Around our encoder's glass disc we want a wall against dust, which also holds the light source. Heights are from the mounting floor; 3,000 a year.

The ring goes into a 35.2 mm bore, 2 mm high, with two notches 4 mm wide, opposite each other and reaching radius 20.5. The circuit board's underside is at height 8 and mustn't be pushed up. The glass is 30 mm across and turns at height 5.75 to 6.55; under it is a 14 mm flange. The light source is a 4 mm can with a 4.8 mm rim, 3.2 mm tall in all, and must shine upward at radius 12.5, in line with one notch. Its two wires, 2.54 mm apart, run out through that notch. The light source mustn't shift round the axis once it is in.

Wall and lamp holder are one moulding in PBT-GF30, so the light source is placed by the same piece that locates in the bore.

The wall is 35 mm outside and 1.3 mm thick, with 1° of draft above height 2. It ends at 7.8, which leaves 0.2 mm under the board: a narrow gap for dust, and no push on the board. Inside, the glass has at least 1.2 mm all round.

The lamp seat is a 6.6 mm boss at radius 12.5, from height 2 to 5, joined to the wall by a web. Its 4 mm hole takes the can from below, and the rim stops at the boss's underside, where glue holds it. The top stays 0.75 mm under the glass.

A passage 4 mm wide and 1.6 high lets the wires out. Opposite it a 3.8 mm key sits in the other notch and sets the ring's angle. The key has 0.1 mm of play on each side, so the ring is also glued to the floor, which keeps it from turning and from rising to the board. The notches are alike, so the ring also goes in the wrong way round; the fitter has to watch where the wires come out.

The model, in FreeCAD:

```python
"""Dust ring. Its emitter seat lies on +x."""

from math import asin, cos, degrees, radians, sin, tan

import FreeCAD as App
import Part
from FreeCAD import Vector

FLOOR_AT = 69.5
BASE_T = 2
BASE_NOTCH_W = 4
BOARD_AT = 77.5
DUST_D = 35
DUST_WALL = 1.3
TRACK_R = 12.5
EMITTER_D = 4
EMITTER_SEAT_H = 3
DUST_GAP = 0.2  # under the board


def lean(length, angle):
    """How far a drafted face moves over a length."""
    return length * tan(radians(angle))


def polygon(*corners):
    """A face through corners of (x, y, z)."""
    points = [Vector(*p) for p in corners]
    return Part.Face(Part.makePolygon(points + points[:1]))


def turned(*profile):
    """Revolves a profile of (radius, z) about z."""
    face = polygon(*[(r, 0, z) for r, z in profile])
    return face.revolve(Vector(0, 0, 0), Vector(0, 0, 1), 360)


height, outer, inner = BOARD_AT - DUST_GAP - FLOOR_AT, DUST_D / 2, DUST_D / 2 - DUST_WALL
draft, seat = lean(height - BASE_T, 1), EMITTER_D + 2 * DUST_WALL
ring = turned((inner, 0), (outer, 0), (outer, BASE_T), (outer - draft, height), (inner + draft, height), (inner, BASE_T))

# The round seat, open towards the web that joins it to the ring
seat_draft = lean(EMITTER_SEAT_H, 1)
seat_top = BASE_T + EMITTER_SEAT_H
half_w = BASE_NOTCH_W / 2
half_angle = asin(half_w / (seat / 2))
corner_x = TRACK_R + seat / 2 * cos(half_angle)
seat_at = Vector(TRACK_R, 0, BASE_T)
emitter_seat = Part.makeCone(seat / 2, seat / 2 - seat_draft, EMITTER_SEAT_H, seat_at, Vector(0, 0, 1), 360 - 2 * degrees(half_angle))
emitter_seat.rotate(seat_at, Vector(0, 0, 1), degrees(half_angle))

# The draft runs round the inside corners between seat and web as small cones
throat = polygon(
    (TRACK_R, 0, BASE_T), (corner_x, -half_w, BASE_T), (corner_x, half_w, BASE_T)
).extrude(Vector(0, 0, EMITTER_SEAT_H))
for y in (-half_w, half_w):
    throat = throat.cut(Part.makeCone(0, seat_draft, EMITTER_SEAT_H, Vector(corner_x, y, BASE_T)))

# The web ends inside the ring's wall
web = polygon(
    (corner_x, -half_w, BASE_T),
    (corner_x, half_w, BASE_T),
    (corner_x, half_w - seat_draft, seat_top),
    (corner_x, -half_w + seat_draft, seat_top),
).extrude(Vector(inner + DUST_WALL / 2 - corner_x, 0, 0))
emitter_seat = emitter_seat.multiFuse([throat, web]).removeSplitter()

dust = ring.fuse(emitter_seat).removeSplitter()
dust = dust.cut(Part.makeCylinder(EMITTER_D / 2, height, Vector(TRACK_R, 0, 0)))

key_w = BASE_NOTCH_W - 0.2
key = Part.makeBox(2 * DUST_WALL, key_w, BASE_T, Vector(-outer - 0.5 - DUST_WALL, -key_w / 2, 0))
dust = dust.fuse(key).removeSplitter()

notch = Part.makeBox(4 * DUST_WALL, BASE_NOTCH_W, BASE_T * 0.8, Vector(outer - 2 * DUST_WALL, -BASE_NOTCH_W / 2, 0))
dust = dust.cut(notch).removeSplitter()

result = dust
Part.show(result)
```
